Background: a robot's shin is two parallel aluminium plates with a joint drive at each end, and it needs a front cover that keeps fingers and dirt out. Datum is the ankle axis, x forward, y left, z toward the knee, in mm.

- Plates: y 58 to 70.7 on both sides. Their outline has a 65 radius round the ankle (z 0) and the knee (z 375), and the front edge between is set back to x 13.
- M3 threads in those front edges at y ±64.35, z 100 and 275.
- Joint outputs and axles, up to 98 in diameter, pass out sideways at both joints and turn.
- The thigh's inner faces turn past at y ±85.5 round the knee.
- The base holds the ankle between two cheeks, whose inner faces are at y ±88.
- A rear cover meets this one at x 0.
- Technicians remove it with a hex key.
- 1,000 a year.

The cover follows the plates at a distance of 7 mm: two barrels of 72 mm radius, with the front set back to x 20 between them. Those 7 mm are enough to sink the screws. Each M3 head sits in a well on a 2 mm floor against the plate's edge, and ends 2 mm below the surface.

PC-ABS, injection-moulded with a 2.5 mm wall, gives the wells and the round ends in one piece. The sides lean by 1 degree, so it draws straight forward off the core.

Round each joint a hub of 116 mm diameter reaches out to y 84.5, which closes the gap down to 1 mm at the thigh and 3.5 mm at the ankle's cheeks. Its 101 mm opening clears the turning output by 1.5 mm. Between the plates the front dips into a recess 17 mm deep with sloping sides, which makes the broad face stiffer than a flat one. The rear edge stands 0.3 mm back from the seam.

The part in CadQuery (millimetres):

```python
"""Shin front cover."""

import math
import cadquery as cq

BOTH = (1, -1)
SHIN = 375
T13 = 12.7
WALL = 2.5
SEAM = 0.3  # each cover stands this far back from a seam
WELL_FLOOR, WELL_PLAY, WELL_WALL = 2, 1.1, 1.7  # screw wells of the covers
CLEAR = 3.4  # ISO 273
HEAD = 5.5  # ISO 4762
DISC = 98  # diameter of the output disc
LEG_PLATE_Y = 58  # inner faces of the shin and hip plates
SHIN_R = 72
SHIN_HALF = 75
SHIN_FRONT = 20
SHIN_HUB = (116, 84.5)
SHIN_INSET = 7  # from the covers to the plates' edges
SHIN_CHANNEL, CHANNEL_FLOOR = (0, SHIN / 2, 74, SHIN - 224, 10), 3


def polar(u, v, r, angle):
    """The point at an angle on a circle about (u, v)."""
    return u + r * math.cos(angle), v + r * math.sin(angle)


def barrels(d):
    """Cylinders across the shin, on its two axles."""
    return cq.Workplane("XZ", origin=(0, 100, 0)).pushPoints([(0, 0), (0, SHIN)]).circle(d / 2).extrude(200)


def wedge(half):
    """The space between the sides, which lean inward toward the front."""
    lean = 100 * math.tan(math.radians(1))
    return (
        cq.Workplane("XY", origin=(0, 0, -100))
        .polyline([(-100, -half - lean), (100, lean - half), (100, half - lean), (-100, half + lean)])
        .close()
        .extrude(SHIN + 200)
    )


def shin_profile(inset):
    """Two barrels; the front is set back between them."""
    r, hollow = SHIN_R - inset, 30 + inset
    u, low, high = SHIN_FRONT + 30, 91, SHIN - 91
    t = math.atan2(low, u) - math.acos((r + hollow) / math.hypot(u, low))
    return (
        cq.Workplane("XZ", origin=(0, 100, 0))
        .moveTo(-r, 0)
        .threePointArc(polar(0, 0, r, (t - math.pi) / 2), polar(0, 0, r, t))
        .lineTo(*polar(u, low, -hollow, t))
        .threePointArc(polar(u, low, -hollow, t / 2), (u - hollow, low))
        .lineTo(u - hollow, high)
        .threePointArc(polar(u, high, -hollow, -t / 2), polar(u, high, -hollow, -t))
        .lineTo(*polar(0, SHIN, r, -t))
        .threePointArc(polar(0, SHIN, r, (math.pi - t) / 2), (-r, SHIN))
        .close()
    )


def shin_form(wall=0):
    d, end = SHIN_HUB
    body = shin_profile(wall).extrude(200).intersect(wedge(SHIN_HALF - wall))
    hubs = barrels(d - 2 * wall).intersect(wedge(end - wall))
    return body.faces("<Y or >Y").edges().fillet(8 - wall).union(hubs, clean=False)


def shin_channel(wall=0, draft=42):
    y, z, wide, high, r = SHIN_CHANNEL
    floor, grow = CHANNEL_FLOOR - wall, 0.4 * wall
    depth = 50 - floor
    foot, mouth = (
        cq.Sketch().rect(wide + 2 * g, high + 2 * g).vertices().fillet(r + g)
        for g in (grow, grow + depth * math.tan(math.radians(draft)))
    )
    return (
        cq.Workplane("YZ", origin=(floor, y, z))
        .placeSketch(foot, mouth.moved(cq.Location(cq.Vector(0, 0, depth))))
        .loft(ruled=True)
        .faces("<X")
        .edges()
        .fillet(3 + wall)
    )


outside = shin_form().cut(shin_channel(), clean=False)
room = shin_form(WALL).cut(shin_channel(WALL), clean=False)

# screw wells
X = cq.Vector(1, 0, 0)
foot = SHIN_FRONT - SHIN_INSET
bore = HEAD + WELL_PLAY
boss = bore + 2 * WELL_WALL
widening = 90 * math.tan(math.radians(1))
for s in BOTH:
    for z in (100, SHIN - 100):
        p = cq.Vector(foot, s * (LEG_PLATE_Y + T13 / 2), z)
        seat = p + X * WELL_FLOOR
        room = room.cut(cq.Solid.makeCone(boss / 2, boss / 2 + widening, 90, p, X), clean=False)
        outside = outside.cut(cq.Solid.makeCone(bore / 2, bore / 2 + widening, 90, seat, X), clean=False)
        outside = outside.cut(cq.Solid.makeCylinder(CLEAR / 2, WELL_FLOOR + 1, seat, X * -1), clean=False)

below = cq.Workplane("YZ", origin=(SEAM, 0, SHIN / 2)).rect(200, 600).extrude(-100)
axles = barrels(DISC + 3)

result = outside.cut(below, clean=False).cut(axles, clean=False).cut(room, clean=False)
```
